In a hermetic helium compressor the pump sits inside a shell full of gas at discharge pressure. Cold suction gas must reach the pump without mixing with it. Design the tube that leads it in.

The tube lies level and points at the shaft's axis; all radii are from there.

- Pump cylinder, cast iron: a 14.00 mm bore from its face at radius 63 to a floor at 48, where a 12 mm gas hole goes on.
- Shell: a 19 mm passage out to radius 81.9. The pump is already fixed, so the tube enters from outside, and it may lie 1.5 mm off the passage's middle.
- A brass collar with a 16 mm bore, from 81.9 to 87.9, closes the passage round the tube.
- Suction pipe: copper, 12.7 mm, ending at radius 91.

Flow is 1.3 l/s of helium with some oil. The pressure outside is up to 18 bar higher than inside, the temperature up to 110 °C. 400 a year.

The tube needs a tight joint at each end: one in the pump that nobody can reach later, and one outside that can be brazed.

I turn it from S235 bar. Steel expands almost like the cylinder's iron, so a press fit stays tight when hot; brazing heat would soften copper. The nose is 14.05 mm, 0.05 more than its bore. It is 16 mm long for a bore of 15, so it lands on the bore's floor and not on its own shoulder.

Behind the nose the tube is 15.88 mm thick. That passes the 19 mm opening with 1.5 mm to spare all round and fits the collar for brazing. The outer end, at radius 100, has a socket 9 mm deep for the copper pipe.

The 11.5 mm bore keeps the gas at 1.3 l/s / 104 mm² = 12.5 m/s. To the stress of the press fit, the gas adds only about 1.8 × 7 / 1.27 = 10 MPa in the nose's 1.27 mm wall. Copper plating helps the braze to flow; the nose stays bare.

The model, in build123d:

```python
"""Suction tube. Its nose is pressed into the cylinder. z = 0 is the nose's tip, at radius 48 from the shaft's axis; z points outward."""

from build123d import *

UP = (0, 0, 1)
DOWN = (0, 0, -1)
CUT = Mode.SUBTRACT
CAPILLARY, QUARTER, THREE_EIGHTHS, HALF, FIVE_EIGHTHS = 3.2, 6.35, 9.525, 12.7, 15.875  # tube, outside
SOCKET = 9
SOCKET_D = {CAPILLARY: 3.3, QUARTER: 6.5, THREE_EIGHTHS: 9.6, HALF: 12.8, FIVE_EIGHTHS: 16}
LOBE_R = 63
SUCTION_SEAT_D = 14
SUCTION_SEAT_R = 48
SUCTION_TUBE_D = FIVE_EIGHTHS
SUCTION_TUBE_BORE = 11.5
SUCTION_PRESS = 0.05
SUCTION_TUBE_END = 100


def rod(d, start, way, length, mode=Mode.ADD):
    with Locations(Plane(start, z_dir=way)):
        Cylinder(d / 2, length, align=(Align.CENTER, Align.CENTER, Align.MIN), mode=mode)


def bore(d, start, way, depth):
    rod(d, start, way, depth, CUT)


def socket(tube, start, way, depth=SOCKET):
    bore(SOCKET_D[tube], start, way, depth)


def disc(d, z0, z1, at=(0, 0), mode=Mode.ADD):
    rod(d, (*at, z0), UP, z1 - z0, mode)


nose, length = LOBE_R + 1 - SUCTION_SEAT_R, SUCTION_TUBE_END - SUCTION_SEAT_R
with BuildPart() as tube:
    disc(SUCTION_SEAT_D + SUCTION_PRESS, 0, nose)
    chamfer(tube.edges().group_by(Axis.Z)[0], 0.4)
    disc(SUCTION_TUBE_D, nose, length)
    disc(SUCTION_TUBE_BORE, 0, length, mode=CUT)
    socket(HALF, (0, 0, length), DOWN)

result = tube.part
```
